The last gear of a mini servo carries the horn. Heights are from the 3 mm hub that it rests on.

- Drive: an 8-tooth pinion, module 0.5, 25° pressure angle, 7.0 mm away, up to height 4.5; the ratio is 2.5:1. A wheel on the pinion's axis ends at -0.25.
- Inside: a 2 mm sensor shaft, round to 2.25, then 1.4 mm over two flats up to 4.85. It can sink 0.3 mm in its sensor, must turn without play and take no thrust.
- Guide: a 5.96 mm bore from 4.45 to 7.05.
- Stops: ribs from 4.55 to the roof at 5.95, outside a 7.8 mm sleeve, their faces at ±65° from the pinion's direction. They must act at 95° of turn each way.
- Room: side walls 5.45 mm from the axis at the roof, which they meet in a 0.25 mm radius.
- Horn: 25-tooth spline, 5.8 mm over 5.3, from 7.25 to 11.25, with a 2 mm thread-forming screw.

Torque is 0.265 N·m for moments and 0.088 lasting; a thumb pushes with 45 N. The air may be damp. We build 200,000 a year.

Wheel, journal, spline and stop lug must keep their positions to each other, so they are one polyamide moulding. At this volume the mould pays, and no assembly step is left.

The pinion and centres fix 20 teeth. The mesh carries 0.265 / 0.005 = 53 N, so the face takes the height available, 4.3 mm. Backlash of 0.08 mm leaves room to swell.

The shaft socket has two jobs, kept apart: a round 2.02 mm bore takes side load, and two flats, 0.04 mm tight, turn the sensor. There is 0.3 mm over the shaft's tip. Its shoulders just touch the slope that leads to the flats, but the shaft can sink further than the gear, so thrust goes into the hub below instead.

The lug stands opposite the pinion, on teeth that never mesh. It is 40° wide, which with ribs at ±65° gives 180 - 65 - 20 = 95° each way. Its outer top edge is chamfered.

A groove 2.2 mm deep in the underside avoids a thick section that would sink. Gate wells keep stubs below the surface. The horn screw gets a 1.7 mm pilot, 5.5 mm deep, with a wider mouth.

The part in CadQuery (millimetres):

```python
"""Output gear. z = 0 is its underside, drawn 0.05 mm above the hub that it rests on.

The heights among the constants are from the servo's base, where the hub's top is at 23.15.
"""

import math
import cadquery as cq

LEAD_IN, INSIDE_R = 0.2, 0.25
BLOCK_TOP = 30
BLOCK_ROOF = 0.9
SWELL_PLAY = 0.05  # more over each tall stack of gears, since polyamide grows in damp air
PRESS, SLIP = 0.04, 0.02  # interference and clearance of steel parts in their moulded seats
MODULE, WHEEL, PINION_TIP, WHEEL_TIP = 0.5, 20, 1.13, 0.65
CLEARANCE, THICK, BACKLASH = 0.3, 0.2, 0.08
GEAR_Z, GEAR_FACE = 23.2, 4.3
PRESSURE_ANGLE = 25
GATE_RADIUS, GATE_WELL_D = 3.4, 1.4
GATE_COUNT = 3
GATE_WELL_DEPTH = 0.25
SPLINE_TEETH, SPLINE_D, SPLINE_ROOT_D = 25, 5.8, 5.3
SPLINE_FOOT, SPLINE_TOP, SPLINE_CHAMFER = 30.4, 34.4, 0.35
HORN_PILOT_D, HORN_PILOT_DEPTH, HORN_MOUTH_D, HORN_MOUTH_DEPTH = 1.7, 5.5, 2.5, 0.9
SLEEVE_D = 7.8
LUG_ANGLE = 40
LUG_R = 5.3
LUG_PLAY = 0.1
CORE_OUT_D, OUTPUT_HUB_D, CORE_OUT_DEPTH = 5.7, 3.7, 2.2
SOCKET_PLAY = 0.3  # over the tip of the sensor's shaft, and from its shoulders to the upper end of the slope, which they touch lower down
POT_SHAFT_D, POT_FLATS, POT_SHOULDER, POT_SHAFT_TOP = 2, 1.4, 25.4, 28
CEILING = BLOCK_TOP - BLOCK_ROOF


def polar(radius, degrees):
    return radius * math.cos(math.radians(degrees)), radius * math.sin(math.radians(degrees))


def sector(inner, outer, start, end):
    middle = (start + end) / 2
    return (
        cq.Workplane("XY")
        .moveTo(*polar(inner, start))
        .threePointArc(polar(inner, middle), polar(inner, end))
        .lineTo(*polar(outer, end))
        .threePointArc(polar(outer, middle), polar(outer, start))
        .close()
    )


def gear_outline(module, count, tip, depth, clearance, thick, backlash):
    """Involute teeth with round roots; one tooth points along +X."""
    alpha, pitch = math.radians(PRESSURE_ANGLE), 360 / count
    base = module * count / 2 * math.cos(alpha)
    root, foot = tip - depth - clearance * module, max(base, tip - depth)
    involute = lambda angle: math.tan(angle) - angle
    thickness = (math.pi / 2 + thick - backlash / module / 2) / count
    radii = [foot + (tip - foot) * share for share in (0, 0.1, 0.3, 0.6, 1)]
    flank = [(r, math.degrees(thickness + involute(alpha) - involute(math.acos(base / r)))) for r in radii]
    outline = cq.Workplane("XY").moveTo(*polar(foot, -flank[0][1]))
    for middle in (k * pitch for k in range(count)):
        rising, falling = ([polar(r, middle + side * half) for r, half in flank] for side in (-1, 1))
        outline = (
            outline.spline(rising[1:], includeCurrent=True)
            .lineTo(*falling[-1])
            .spline(falling[-2::-1], includeCurrent=True)
            .threePointArc(polar(root, middle + pitch / 2), polar(foot, middle + pitch - flank[0][1]))
        )
    return outline.close()


def gate_wells():
    """The wells in a wheel's flat face, at z = 0: the tool to cut them with."""
    well = cq.Solid.makeCone(GATE_WELL_D / 2, GATE_WELL_D / 2 - GATE_WELL_DEPTH / 2, GATE_WELL_DEPTH)
    return cq.Workplane("XY").polarArray(GATE_RADIUS, 0, 360, GATE_COUNT).eachpoint(lambda loc: well.moved(loc))


def output_socket():
    """A round bore that runs deep into the output gear and ends between two flats, which are tight on the potentiometer's shaft."""
    step, end = (z + SOCKET_PLAY - GEAR_Z for z in (POT_SHOULDER, POT_SHAFT_TOP))
    bore, flats = POT_SHAFT_D + SLIP, POT_FLATS - PRESS
    lead_in = LEAD_IN / 2
    half = [(bore, 0), (bore, step - (bore - flats / 2)), (flats / 2, step), (flats / 2, end)]
    profile = cq.Workplane("XZ").polyline(half + [(-x, z) for x, z in reversed(half)]).close().extrude(bore, both=True)
    return (
        cq.Workplane("XZ")
        .polyline([(0, 0), (bore / 2 + lead_in, 0), (bore / 2, lead_in), (bore / 2, end), (0, end)])
        .close()
        .revolve(360, (0, 0, 0), (0, 1, 0))
        .intersect(profile)
    )


foot, top, pitch = SPLINE_FOOT - GEAR_Z, SPLINE_TOP - GEAR_Z, 360 / SPLINE_TEETH
tooth = [(SPLINE_ROOT_D, -0.42), (SPLINE_D, -0.12), (SPLINE_D, 0.12), (SPLINE_ROOT_D, 0.42)]
spline = (
    cq.Workplane("XY", origin=(0, 0, foot))
    .polyline([polar(d / 2, (k + share) * pitch) for k in range(SPLINE_TEETH) for d, share in tooth])
    .close()
    .extrude(top - foot)
    .intersect(
        cq.Workplane(obj=cq.Solid.makeCone(SPLINE_D / 2 - SPLINE_CHAMFER + top - foot, SPLINE_D / 2 - SPLINE_CHAMFER, top - foot, cq.Vector(0, 0, foot)))
    )
)
gear = (
    gear_outline(MODULE, WHEEL, MODULE * (WHEEL / 2 + WHEEL_TIP), MODULE * (PINION_TIP + WHEEL_TIP), CLEARANCE, -THICK, BACKLASH)
    .extrude(GEAR_FACE)
    .union(cq.Workplane("XY").circle(SPLINE_D / 2).extrude(foot))
    .edges(cq.selectors.BoxSelector((-3, -3, GEAR_FACE - 0.1), (3, 3, GEAR_FACE + 0.1), boundingbox=True))
    .fillet(INSIDE_R)
    .union(spline)
    .faces(">Z")
    .workplane(origin=(0, 0, top))
    .cskHole(HORN_PILOT_D, HORN_MOUTH_D, 2 * math.degrees(math.atan((HORN_MOUTH_D - HORN_PILOT_D) / 2 / HORN_MOUTH_DEPTH)), HORN_PILOT_DEPTH)
)

# Stop lug on the side that never meshes, cored underside, gate wells and socket
lug_top = CEILING - LUG_PLAY - SWELL_PLAY - GEAR_Z
lug = (
    sector(SLEEVE_D / 2 + LUG_PLAY, LUG_R, 180 - LUG_ANGLE / 2, 180 + LUG_ANGLE / 2)
    .extrude(lug_top)
    .edges(cq.selectors.NearestToPointSelector((-LUG_R, 0, lug_top)))
    .chamfer(INSIDE_R)  # clears the cover's inside radius
)
groove = (
    cq.Sketch()
    .polygon([
        (OUTPUT_HUB_D / 2, 0),
        (CORE_OUT_D / 2, 0),
        (CORE_OUT_D / 2 - 0.05, CORE_OUT_DEPTH),
        (OUTPUT_HUB_D / 2 + 0.05, CORE_OUT_DEPTH),
        (OUTPUT_HUB_D / 2, 0),
    ])
    .vertices(">Y")
    .fillet(1.5 * INSIDE_R)
    .reset()
)
core = cq.Workplane("XZ").placeSketch(groove).revolve(360, (0, 0, 0), (0, 1, 0))

result = gear.union(lug).cut(core).cut(gate_wells()).cut(output_socket())
```
